- Holds the jack screw that pushes an axle housing forward along a robot's side wall, to tension the track.
- Datum: the axle's nominal centre.
- Wall: flat, 8 mm thick, with two M5 threads 96 mm behind the axle, 14 mm above and 14 mm below it.
- Housing flange: 6 mm thick on the wall; its straight rear edge stands 83 mm behind the axle and moves 6 mm each way.
- Jack screw: cap screw ISO 4762 M5 x 30, threaded over the 22 mm at its tip, level with the axle, head to the rear.
- Push: 1 kN, twice the belt's 500 N tension.
- Room: 16 mm from the wall to the track.
- Mud and water.
- 20 pieces a year.

With 1 kN to pass from one M5 screw into two others, a plain block is enough. It is sawn from 6061 bar, 44 mm high, 12 mm along the wall and 10 mm thick, then drilled and tapped.

Its front face stands 90 mm behind the axle, so 1 mm is left when the housing is right back. The 12 mm also holds 8 mm of thread for the jack screw, ample for 1 kN, and a plain hole behind it.

That plain hole, 5.5 mm wide and 4 mm deep, lets the jack screw push the housing through its full travel forward. There the screw must stand 13 mm out of the block. Threaded right through, the block's own 12 mm would bring that to 25 mm of thread; the screw has 22 mm, and would stop 3 mm short. With 8 mm in the block it needs only 21 mm. The plain hole must face the rear, so on the left wall the same block is turned half round.

The thread lies 5 mm off the wall, where it meets the flange's edge. That offset tilts the block with 5 N m. Over the 6 mm from the screws to the rear edge this pulls about 420 N on each of them, little for an M5. With its button heads the block stands under 13 mm off the wall, clear of the track.

CAD program (CadQuery, mm):

```python
"""Jack block. Its screw pushes a front axle housing forward.
The origin lies on the wall, level with the axle and 96 mm behind it; x runs forward along the right wall, y up and z out from the wall.
On the left wall the block is turned half round, so that its plain hole faces the rear there too."""

import cadquery as cq

JACK_BLOCK = (12, 44, 10)
JACK_SCREWS = (-14, 14)
CLEAR = {3: 3.4, 4: 4.5, 5: 5.5, 6: 6.6, 8: 9}

long, _, high = JACK_BLOCK
block = (
    cq.Workplane("XY")
    .box(*JACK_BLOCK, centered=(True, True, False))
    .cut(cq.Workplane("XY").pushPoints([(0, v) for v in JACK_SCREWS]).circle(CLEAR[5] / 2).extrude(high))
    .cut(cq.Workplane("YZ", origin=(-long / 2, 0, high / 2)).circle(5 / 2).extrude(long))
    .cut(cq.Workplane("YZ", origin=(-long / 2, 0, high / 2)).circle(CLEAR[5] / 2).extrude(4))  # plain at the rear, for the part of the jack screw that has no thread
)

result = block
```
